- The lid of a portable ground station opens flat and serves as its desk. This panel fills it and carries the controls.
- Datum: middle of the lid; sizes in mm.
- Lid: recess 520 x 374, corner radius 28, with a ledge behind. Pilot holes for 2.9 mm screws at x 0, ±103, ±206 with y ±177.5, and at y ±45, ±135 with x ±250.5.
- Keyboard: body 274 x 124, bezel 290 x 140, centred at (-55, -70).
- Stick unit: body 94 x 264, bezel 110 x 280, centred at (185, 5).
- Both units are of ABS, reach 24 mm down from the panel's face, and are bonded to it under their bezels.
- A 5 mm lead passes at (-120, 150) in a grommet for a 10 mm hole and 2 mm sheet.
- The lid's stay, a 3 mm cord, is tied at (100, 20).
- Load: a hand leaning on it, about 100 N.
- 30 a year.

Everything here is an opening in a flat plate, so one laser-cut sheet does it, and a changed keyboard costs only a changed file. I use 5052, 2 mm thick, which also suits the grommet, and powder coat it.

The outline is 519 x 373 mm with 28 mm corners, 0.5 mm clear of the recess all round. Eighteen 3.2 mm holes, 9 mm from the edge, match the ledge. With screws about every 100 mm, the ledge holds the rim all the way round and a leaning hand is carried to it on every side.

The windows are 275 x 125 and 95 x 265 mm, 0.5 mm larger than the bodies on each side, so the bezels hide their edges. Between them a web 55 mm wide stays. Alone it is too soft: as a 2 mm strip clamped at both ledges, 341 mm apart, it would sink 8 mm under 100 N. The units stiffen the middle, so their bezels are bonded all round: the stick unit's two long walls, 24 mm high and taken as 2 mm thick, are four times as stiff as the web, which leaves about 2 mm. The lead has its 10 mm hole, and the stay a 5 mm one, so that its knot can't pull through.

CAD program (FreeCAD, mm):

```python
"""Keyboard panel."""

import FreeCAD as App
import Part
from FreeCAD import Vector

SIDES = (-1, 1)
SKIN_HOLE = 3.2
CASE_W = 536
CASE_H = 390
CASE_R = 36
CASE_WALL = 8
PANEL_T = 2
PANEL_EDGE = 9
KEYBOARD = (290, 140)
KEYBOARD_AT = (-55, -70)
STICKS = (110, 280)
STICKS_AT = (185, 5)


def centred(w, h, r, x=0, y=0):
    """A panel-thick plate centred on (x, y), with corners of radius r."""
    box = Part.makeBox(w, h, PANEL_T, Vector(x - w / 2, y - h / 2, 0))
    corners = [e for e in box.Edges if e.BoundBox.ZLength > PANEL_T / 2]
    return box.makeFillet(r, corners)


PANEL = (CASE_W - 2 * CASE_WALL - 1, CASE_H - 2 * CASE_WALL - 1)
PANEL_SCREWS = [*((x, side * (PANEL[1] / 2 - PANEL_EDGE)) for x in range(-206, 207, 103) for side in SIDES),
                *((side * (PANEL[0] / 2 - PANEL_EDGE), y) for y in range(-135, 136, 90) for side in SIDES)]
KEY_LEAD, KEY_LEAD_HOLE, KEY_STAY = (-120, 150), 10, (100, 20)


def panel(holes):
    """The panel, less its screw holes and other round holes (x, y, d)."""
    holes = [*((*p, SKIN_HOLE) for p in PANEL_SCREWS), *holes]
    return centred(*PANEL, CASE_R - CASE_WALL).cut(
        [Part.makeCylinder(d / 2, PANEL_T, Vector(x, y, 0)) for x, y, d in holes])


def window(w, h, x, y):
    return centred(w, h, 2, x, y)


plate = panel([(*KEY_STAY, 5), (*KEY_LEAD, KEY_LEAD_HOLE)])
plate = plate.cut(window(KEYBOARD[0] - 15, KEYBOARD[1] - 15, *KEYBOARD_AT))
plate = plate.cut(window(STICKS[0] - 15, STICKS[1] - 15, *STICKS_AT))

result = plate
Part.show(result)
```
